Small grille for a robot's 40 kHz ultrasonic sensor. It keeps fingers, forks and crumbs off the sensor without muffling it.

- It is taped to a flat oval face, 43.8 × 19.8 mm with round ends, which has a 16 mm hole in its middle for the sound.
- It has to drop into the body's opening from outside, an oval of about 45.6 × 20.7 mm.
- The pattern should cover the whole oval, so that the sensor behind isn't picked out.
- It is wiped daily with cleaning agents and must not rust.
- 4,000 a year.

Sound at 40 kHz has a wavelength of 343/40,000 = 8.6 mm. A sheet much thinner than that, and more than half open, lets most of it through. I take stainless 304 foil of 0.3 mm, about a thirtieth of the wavelength.

Holes of 1.6 mm on a triangular 2 mm grid leave it 0.907 × (1.6/2)² = 58 % open. They are too small for a fork's tine.

The land between holes is only 0.4 mm, which is too narrow to punch all neighbours at one stroke. The progressive die therefore takes every third hole at each of three stations, where they lie 3.5 mm apart, and blanks the oval at the fourth.

The outline is 43.6 × 19.6 mm, 0.1 mm inside its seat all round. A closed rim of at least 0.8 mm keeps the edge free of cut-open holes and gives the tape something to hold.

CAD program (CadQuery, mm):

```python
"""Sonar mesh. Perforated stainless foil, a thirtieth of a wavelength thick, which passes nine tenths of the sound."""

import math
import cadquery as cq

SONAR_W = 44
SONAR_H = 20
MESH_T = 0.3
MESH_PITCH = 2
MESH_HOLE = 1.6


def mesh_holes():
    """A triangular grid: each hole's place."""
    straight = (SONAR_W - SONAR_H) / 2
    grid = [((i + j / 2) * MESH_PITCH, j * MESH_PITCH * math.sqrt(0.75)) for i in range(-14, 15) for j in range(-5, 6)]
    return [(x, y) for x, y in grid if math.hypot(max(abs(x) - straight, 0), y) < SONAR_H / 2 - 1.8]


mesh = (
    cq.Workplane("XY")
    .box(SONAR_W - 0.4, SONAR_H - 0.4, MESH_T, centered=(True, True, False))
    .edges("|Z")
    .fillet(SONAR_H / 2 - 0.3)
    .faces(">Z")
    .workplane(origin=(0, 0, 0))
    .pushPoints(mesh_holes())
    .hole(MESH_HOLE)
)

result = mesh
```
